A pocket compass needs a bezel that turns without end round a fixed, oil-filled capsule and carries one heading mark. Take heights from the underside of the capsule's rim. The rim is 16.2 mm in radius and narrows to 16.1 at the window's top, 8.2 up; below it stands a foot of 15.1 radius on the housing's floor, at -2.3. A wave washer, 15.4 to 17.5 in radius and 1.3 high when fitted, sits on that floor and pushes the bezel up with 6 N. The housing's recess is 21.5 in radius, with six stops at 3.4 that reach in to 19.6; the bezel should sink 0.3 onto them under a thumb. The housing's face is 5.8 up at the south end and the dial must stay visible to radius 13.8. The capsule can be passed into the bezel before it is fixed to the housing. Thumb force is 1 to 4 N, outdoors, and 100,000 are made yearly.

The capsule goes in before it is fixed down, so the capsule itself can hold the bezel and no snap is needed. A ledge 1.0 thick reaches in to radius 15.4. That is 0.8 under the rim and 0.3 clear of the foot, and it leaves the washer its 1.3 mm.

Acetal slides well and moulds cleanly. The sleeve's bore is 16.4 in radius, 0.2 clear of the capsule, with a 1.2 wall. The crown is hollow from below, so the walls stay even and the tool opens straight. The skirt, 21 in radius, ends at 3.7, which is 0.3 above the stops.

The shoulder is rounded at R4.5 and cut by 72 flutes for grip. The heading mark is a raised fin 1 mm wide, which can be felt as well as seen.

CAD program (CadQuery, mm):

```python
"""Bezel. A sleeve round the capsule, with a ledge below, and a hollow crown and a skirt above.

The part's z = 0 is the ledge's underside, 1.0 below the underside of the capsule's rim.
TOP, PAD_Z, CAPSULE_Z and BEZEL_Z are heights above the housing's back.
"""

from math import cos, radians, sin, tan
import cadquery as cq

DRAFT = 1
ROOT_R = 0.3  # in the inside corners of mouldings
PLAY = 0.2  # between mouldings that turn in each other
FIT = 0.1  # radius in the corner between the bore and the ledge
TOP = 12  # window and bezel above the housing's back
PAD_Z = 7.2
BEZEL_R, LAND_R, BEZEL_DROP, CROWN_R = 21, 17.8, 2.3, 4.5
FLUTES, FLUTE_SLOPE, FLUTE_ROOT, FLUTE_FLANK = 72, 46, 0.3, 38
MARK_W, MARK_H, MARK_DROP = 1, 0.3, 0.4
BEZEL_WALL, CROWN_T, PAD_PLAY = 1.2, 1.5, 0.3
LEDGE_R, LEDGE_T = 15.4, 1  # reaches under the capsule, which so keeps the bezel on
CAP_R = 16.2
CAPSULE_Z = 3.8
BEZEL_Z = CAPSULE_Z - LEDGE_T


def lean(height, angle=DRAFT):
    """How far a drafted wall leans over its height."""
    return height * tan(radians(angle))


high, bore, skirt = TOP - BEZEL_Z, CAP_R + PLAY, PAD_Z + PAD_PLAY - BEZEL_Z
rim, roof, mouth = high - BEZEL_DROP, high - CROWN_T, bore + lean(high - LEDGE_T, DRAFT / 2)
sleeve, hollow = bore + BEZEL_WALL, BEZEL_R - BEZEL_WALL

outline = (
    cq.Workplane("XY")
    .moveTo(BEZEL_R, rim)
    .radiusArc((LAND_R, high), -CROWN_R)
    .polyline(
        [
            (mouth + PLAY, high), (mouth, high - PLAY), (bore, LEDGE_T), (LEDGE_R + lean(LEDGE_T), LEDGE_T), (LEDGE_R, 0),
            (sleeve, 0), (sleeve + lean(roof), roof), (LAND_R + 0.4, roof), (hollow, skirt + 1), (hollow + lean(1), skirt),
            (BEZEL_R + lean(rim - skirt), skirt),
        ],
        includeCurrent=True,
    )
    .close()
)
section = (
    cq.Sketch()
    .face(outline.val())
    .vertices(cq.selectors.BoxSelector((sleeve, skirt + 0.5, -1), (hollow + 0.01, roof + 0.01, 1)))
    .fillet(ROOT_R)
    .reset()
    .vertices(cq.selectors.NearestToPointSelector((bore, LEDGE_T, 0)))
    .fillet(FIT)
    .reset()
)
bezel = cq.Workplane("XZ").placeSketch(section).revolve(360, (0, 0, 0), (0, 1, 0))

# V flutes down the shoulder
down = (cos(radians(FLUTE_SLOPE)), 0, -sin(radians(FLUTE_SLOPE)))
root, crest = FLUTE_ROOT / 2, FLUTE_ROOT / 2 + lean(1, FLUTE_FLANK)
flute = (
    cq.Workplane(cq.Plane(origin=(LAND_R + 0.05, 0, high + 0.05), xDir=(0, 1, 0), normal=down))
    .polyline([(-root, 0), (root, 0), (crest, 1), (-crest, 1)])
    .close()
    .extrude(5)
    .val()
)
flutes = (
    cq.Workplane("XY")
    .polarArray(0, 180 / FLUTES, 360, FLUTES)
    .eachpoint(lambda loc: flute.moved(loc))
)
bezel = bezel.cut(flutes)

# the marker, a raised fin
marker = (
    cq.Workplane("XZ")
    .polyline([
        (bore + 0.3, high + MARK_H), (bore + 0.1, high - 0.5), (BEZEL_R - 0.1, rim - 0.6),
        (BEZEL_R - 0.3, high - MARK_DROP), (LAND_R, high + MARK_H),
    ])
    .close()
    .extrude(MARK_W / 2, both=True)
)

result = bezel.union(marker)
```
